Drivers need something to hook their fingers into when they lift a locking pin out of a rake's boom. Design a pull that stays on the pin and folds down out of the way.

The pin's head is a 15 mm cylinder standing up from the boom. Two blind holes, 4.5 mm across and 5.5 mm deep, face each other on a level axis 7 mm below its top and 16 mm above the boom. The pull hangs in these holes and must swing in them.

Allow for a 100 N upward pull with two or three gloved fingers when the pin is stuck. It gets rain, mud and knocks. One a rake, 1,500 a year, and it should cost next to nothing.

A squared loop of 4 mm wire does the job in one piece. Its two ends turn inward and sit 5.3 mm deep in the blind holes with 0.5 mm of play, so they act as the hinge.

The loop is 45 mm wide and 45 mm long on the wire's centre line. Raised, it leaves an opening of about 41 × 36 mm above the pin's head, enough for gloved fingers.

With a 100 N pull each leg carries 50 N, 15 mm out from the head. That gives 750 / 6.3 = 119 MPa in the wire, which cold-heading steel C10C bears. The steel is also soft enough to be closed after plating: the loop is bent with its legs splayed, zinc plated, then pressed shut into the holes. All four corners are bent to 6 mm on the centre line, one wire thickness inside.

The part in CadQuery (millimetres):

```python
"""Handle. A squared loop whose two ends are pressed shut into the index pin's head."""

import cadquery as cq

HANDLE_GAP = 4.4
HANDLE_WIRE, HANDLE_W, HANDLE_L, HANDLE_R = 4, 45, 45, 6

x, end = HANDLE_W / 2, HANDLE_GAP / 2
path = (
    cq.Workplane("XY")
    .moveTo(end, 0)
    .lineTo(x - HANDLE_R, 0)
    .tangentArcPoint((HANDLE_R, -HANDLE_R))
    .lineTo(x, -HANDLE_L + HANDLE_R)
    .tangentArcPoint((-HANDLE_R, -HANDLE_R))
    .lineTo(-x + HANDLE_R, -HANDLE_L)
    .tangentArcPoint((-HANDLE_R, HANDLE_R))
    .lineTo(-x, -HANDLE_R)
    .tangentArcPoint((HANDLE_R, HANDLE_R))
    .lineTo(-end, 0)
)
handle = cq.Workplane("YZ", origin=(end, 0, 0)).circle(HANDLE_WIRE / 2).sweep(path)

result = handle
```
